This bowl holds a portable charcoal grill's fire and food. Heights run from the plane where the lid lies. 100,000 a year.
- Lid: its skirt, 360 mm inside, must pass the rim, also when hot.
- Grates with 4 mm rings: 343 mm across, underside at −9.9; 244 mm, underside at −91.4. They carry 30 and 10 N and must not slide off.
- Legs: square-cut 15 mm tubes at 45, 135, 225 and 315°, ends centred at radius 79.5, height −108, splayed 16°, 57 N each. M6 screws with 18 mm washers enter from inside.
- Latches at −12, 108 and 228°: wall leaning 12°, radius 164.6 at height −29. M3 studs sit 3 mm above and 6 below, along the wall. Pull 150 N each.
- Damper: 90 mm disc under a floor at −118, on a 3 mm rivet, with two 70° slots at 90 and 270°, radii 20 to 36.
- Fire and rain.

Fire and rain together rule out paint, so the bowl is DC04EK enamelling steel, 0.6 mm thick, drawn, pierced, curled and enamelled.

Each grate lies on a ledge with a step outside it. The lower step is 6 mm high, and both leave about 2 mm of play. Round the flat centre the floor rises at 16°. This slope sets the legs' splay. At each leg a flat pad, raised 2 mm into the bowl, gives the tube and the 18 mm washer a plane seat and stiffens the thin floor.

The slots repeat the damper's, so a quarter turn covers them with 20° to spare at each end. Holes are 7 mm for M6 and 3.7 mm for the studs and the rivet, which leaves room for enamel.

The rim is curled inward to a 3.6 mm bead, 356 mm outside. It is stiff, tucks the sheet's sharp edge away and clears the lid's skirt by 2 mm a side. With the fire lit it still burns a bare hand.

CAD program (FreeCAD, mm):

```python
"""Bowl."""

import FreeCAD as App
import Part
from FreeCAD import Vector
from math import atan2, copysign, cos, radians, sin, tan

M3_CLEAR = 3.7
M6_CLEAR = 7
BOWL_T = 0.6
SPLAY = 16
LEG_R = 80
LEG_ANGLES = (45, 135, 225, 315)
PAD_R, PAD_FLANK, PAD_H, PAD_BLEND = 10, 4, 2, 2  # flat, stiff seats for the legs in the bowl's floor
BOWL_DEPTH, FLOOR_R, SUMP_R = 118, 52, 108
FIRE_LEDGE_Z, FIRE_STEP_R, FIRE_STEP_H = -92, 124.5, 6  # a steep step keeps the charcoal grate on its ledge
COOK_LEDGE_Z, COOK_LEDGE_R = -10.5, 168.5
WALL_LEAN, BELLY_Z = 12, -59
BOWL_RIM = (178, -2, 1.8, 180, BOWL_T)


def floor_z(r):
    return -BOWL_DEPTH + (r - FLOOR_R) * tan(radians(SPLAY))


def wall_r(z):
    return COOK_LEDGE_R + (z - COOK_LEDGE_Z) * tan(radians(WALL_LEAN))


BOWL_ROWS = [(0, -BOWL_DEPTH, 0), (FLOOR_R, -BOWL_DEPTH, 10), (SUMP_R, floor_z(SUMP_R), 12), (113, FIRE_LEDGE_Z, 3),
             (FIRE_STEP_R, FIRE_LEDGE_Z, 2.5), (FIRE_STEP_R + 0.5, FIRE_LEDGE_Z + FIRE_STEP_H, 1.5), (134, -83, 20),
             (wall_r(BELLY_Z), BELLY_Z, 55), (COOK_LEDGE_R, COOK_LEDGE_Z, 1.2), (174, COOK_LEDGE_Z, 2.5), (174.1, -BOWL_T, 1.2),
             (BOWL_RIM[0] - BOWL_T, -BOWL_T, 1.2), (BOWL_RIM[0] - BOWL_T, BOWL_RIM[1], 0)]
SLOT_IN, SLOT_OUT, SLOT_ARC, SLOT_CORNER = 20, 36, 70, 2
LATCH_ANGLES = (-12, 108, 228)
LATCH_Z = -29
STUDS_Z = (3, -6)


def turned(angle):
    return App.Placement(Vector(), App.Rotation(Vector(0, 0, 1), angle))


def leaning(x, z, angle=0):
    return App.Placement(Vector(x, 0, z), App.Rotation(Vector(0, 1, 0), angle))


LEG_SEATS = [turned(a) * leaning(LEG_R, floor_z(LEG_R), -SPLAY) * leaning(0, PAD_H) for a in LEG_ANGLES]
LATCH_SEAT = leaning(wall_r(LATCH_Z), LATCH_Z, WALL_LEAN)
LATCH_SEATS = [turned(a) * LATCH_SEAT for a in LATCH_ANGLES]
INWARD = leaning(-BOWL_T, 0, -90)  # from a latch's seat to the inside of the wall
LATCH_HOLES = [s * INWARD * leaning(z, 0) for s in LATCH_SEATS for z in STUDS_Z]
INTAKE = leaning(0, -BOWL_DEPTH)


def placed(shape, places):
    """A copy of the shape at each of the places."""
    copies = []
    for place in places:
        copy = shape.copy()
        copy.Placement = place
        copies.append(copy)
    return copies


def line(a, b):
    return Part.makeLine(Vector(a[0], 0, a[1]), Vector(b[0], 0, b[1]))


def arc(a, middle, b):
    return Part.Arc(*[Vector(r, 0, z) for r, z in (a, middle, b)]).toShape()


def revolved(edges):
    return Part.Face(Part.Wire(edges)).revolve(Vector(0, 0, 0), Vector(0, 0, 1), 360)


def aside(point, heading, distance):
    """The point moved to the left of a heading."""
    return point[0] - distance * sin(heading), point[1] + distance * cos(heading)


def profile(rows, lift):
    """Start, edges and end of the rounded line that runs at a distance to the left of the rows."""
    headings = [atan2(b[1] - a[1], b[0] - a[0]) for a, b in zip(rows, rows[1:])]
    start = aside(rows[0], headings[0], lift)
    end = aside(rows[-1], headings[-1], lift)
    edges = []
    last = start
    for row, h0, h1 in zip(rows[1:-1], headings, headings[1:]):
        middle = (h0 + h1) / 2
        bend = copysign(row[2], h1 - h0)
        center = aside(row, middle, bend / cos((h1 - h0) / 2))
        a, m, b = [aside(center, h, lift - bend) for h in (h0, middle, h1)]
        edges += [line(last, a), arc(a, m, b)]
        last = b
    edges.append(line(last, end))
    return start, edges, end


def drawn(rows, thickness):
    """A round sheet that lies on the rows."""
    start, edges, end = profile(rows, 0)
    top_start, top_edges, top_end = profile(rows, thickness)
    return revolved([*edges, line(end, top_end), *reversed(top_edges), line(top_start, start)])


def curl(r, z, radius, degrees, thickness):
    def at(distance, angle):
        return r - radius + distance * cos(radians(angle)), z - distance * sin(radians(angle))

    inner = radius - thickness
    return revolved([
        arc(at(radius, 0), at(radius, degrees / 2), at(radius, degrees)),
        line(at(radius, degrees), at(inner, degrees)),
        arc(at(inner, degrees), at(inner, degrees / 2), at(inner, 0)),
        line(at(inner, 0), at(radius, 0)),
    ])


def air_slots():
    x, y = sin(radians(SLOT_ARC / 2)), cos(radians(SLOT_ARC / 2))
    z = -BOWL_DEPTH - 2
    in_right, in_left = Vector(SLOT_IN * x, SLOT_IN * y, z), Vector(-SLOT_IN * x, SLOT_IN * y, z)
    out_right, out_left = Vector(SLOT_OUT * x, SLOT_OUT * y, z), Vector(-SLOT_OUT * x, SLOT_OUT * y, z)
    outline = Part.Wire([
        Part.makeLine(in_right, out_right),
        Part.Arc(out_right, Vector(0, SLOT_OUT, z), out_left).toShape(),
        Part.makeLine(out_left, in_left),
        Part.Arc(in_left, Vector(0, SLOT_IN, z), in_right).toShape(),
    ])
    slot = Part.Face(outline).extrude(Vector(0, 0, 4))
    slot = slot.makeFillet(SLOT_CORNER, [e for e in slot.Edges if e.BoundBox.ZLength > 1])
    return [slot, slot.mirror(Vector(0, 0, 0), Vector(0, 1, 0))]


def pad(grow, depth):
    """A leg's seat as a solid, grown by so much, down to a depth under the seat's face."""
    lean = atan2(PAD_H, PAD_FLANK)
    top = PAD_R + grow * tan(lean / 2)
    foot = top + (depth + grow) * PAD_FLANK / PAD_H
    cone = Part.makeCone(foot, top, depth + grow, Vector(0, 0, -depth))
    rim_edges = [e for e in cone.Edges if e.BoundBox.ZMin > grow - 0.01]
    return cone.makeFillet(PAD_BLEND + grow, rim_edges)


def bowl_shell():
    shell = drawn(BOWL_ROWS, BOWL_T)
    outside = pad(BOWL_T, PAD_H - 0.9 * BOWL_T)  # its foot ends within the curved sheet
    inside = pad(0, PAD_H + BOWL_T)
    return shell.fuse(placed(outside, LEG_SEATS)).cut(placed(inside, LEG_SEATS))


def pierced_bowl():
    bowl = bowl_shell().cut(air_slots())
    for places, d in (([INTAKE, *LATCH_HOLES], M3_CLEAR), (LEG_SEATS, M6_CLEAR)):
        drill = Part.makeCylinder(d / 2, 4, Vector(0, 0, -2))
        bowl = bowl.cut(placed(drill, places))
    return bowl


pressing = pierced_bowl()
rim = BOWL_RIM

result = pressing.fuse(curl(*rim))
Part.show(result)
```
